- Keeps the rim of a paper wheel face straight where the wheel meets the floor, and gives a rubber tread something to hold.
- Datum: x outward along the face's middle, y across it. The paper is 0.13 mm thick and its rim lies at x = 46.7 mm.
- Leading edge of the face near the rim: y = -20.6. Trailing crease: y = 0.463 × (x - 4.06). The paper must fold freely at both.
- The tread reaches from the paper's rim to x = 49.2 and must grip this part.
- Load: the robot's 2.6 N on the leading corner near y = -22. About 1 N of it acts square to the face.
- When the wheel folds, the faces lie on one another, so thickness counts.
- 60 a year. Indoors.

Sixty flat strips a year call for a sheet that the laser cuts, with no further work: phenolic laminate, 0.5 mm thick.

The strip is 8 mm wide, from x = 40.2 to 48.2. Its outer 1.5 mm stands beyond the paper, so the tread can grip both sides and the edge; the rest is bonded to the face.

The leading end is square and stops 2 mm short of the face's edge. The trailing end is cut parallel to the crease, 1.4 mm inside it. Neither end then blocks the fold. That makes the outer edge 37.5 mm long and the inner one 33.8 mm.

With 1 N square to the face at the corner, 22 mm from the middle, the bending stress is 22/(8 × 0.5²/6) = 66 MPa, which the laminate bears. At 0.3 mm it would be 183 MPa, too much, so I don't go thinner to save room in the fold.

The model, in build123d:

```python
"""Narrow stiffener."""

from math import atan2, cos, degrees, hypot, radians, sin, sqrt
from types import SimpleNamespace
from build123d import *

HUB_R = 14.5  # the creases touch this circle where they start, so the corners of the hub lie on it
CORNER_R, CORNER_RISE = 48.5, 16  # outer ends of the creases
TREAD_R = 56.5
NARROW_SPAN = 32.5
STIFFENER_W, STIFFENER_T = 8, 0.5
STIFFENER_BACK, STIFFENER_LEAD = 1.4, 2  # its ends stay just clear of the creases
TREAD_W = 2.5
TREAD_CROWN = 1
TREAD_TIP = 1.5


def face_sizes(span, side):
    """One face, flat about z = 0, x outward along its middle. side: the side of the wheel (+1 right) to which its trailing crease rises."""
    half, reach = radians(span / 2), sqrt(CORNER_R**2 - HUB_R**2)
    across = reach * sin(half)
    face = SimpleNamespace(span=span, side=side, step=HUB_R * sin(half), chord=HUB_R * cos(half), run=reach * cos(half))
    face.width, face.lean = hypot(CORNER_RISE, across), degrees(atan2(across, CORNER_RISE))
    face.end = sqrt(TREAD_R**2 - (face.chord + across + TREAD_TIP * sin(radians(face.lean))) ** 2)
    face.rim, face.slope, face.flare = face.end - TREAD_W, face.width / face.run, atan2(face.width, face.run)
    crease, middle = Vector(reach, 0, CORNER_RISE).normalized(), Vector(cos(half), side * sin(half), 0)
    face.inward = middle - crease * middle.dot(crease)
    return face


NARROW = face_sizes(NARROW_SPAN, 1)


def trailing(face, x, back=0.0):
    """The point at x on a face's trailing crease, or on a line that far inside it."""
    return x, face.slope * (x - face.step) - back / cos(face.flare)


def flat_pattern(side, outline, folds, thickness):
    """Outline and folds, anticlockwise on either side of the wheel."""
    flip = lambda points: [(x, y * side) for x, y in points][::side]
    for bend in folds:
        bend.leg, bend.holes = flip(bend.leg), flip(bend.holes)
    return SimpleNamespace(outline=flip(outline), folds=folds, thickness=thickness)


def stiffener_outline(face):
    outer = face.end - TREAD_CROWN
    inner, lead = outer - STIFFENER_W, STIFFENER_LEAD - face.width
    points = [(inner, lead), (outer, lead), trailing(face, outer, STIFFENER_BACK), trailing(face, inner, STIFFENER_BACK)]
    return flat_pattern(face.side, points, [], STIFFENER_T).outline


face = NARROW

with BuildPart() as strip:
    with BuildSketch():
        Polygon(*stiffener_outline(face), align=None)
    extrude(amount=STIFFENER_T)

result = strip.part
```
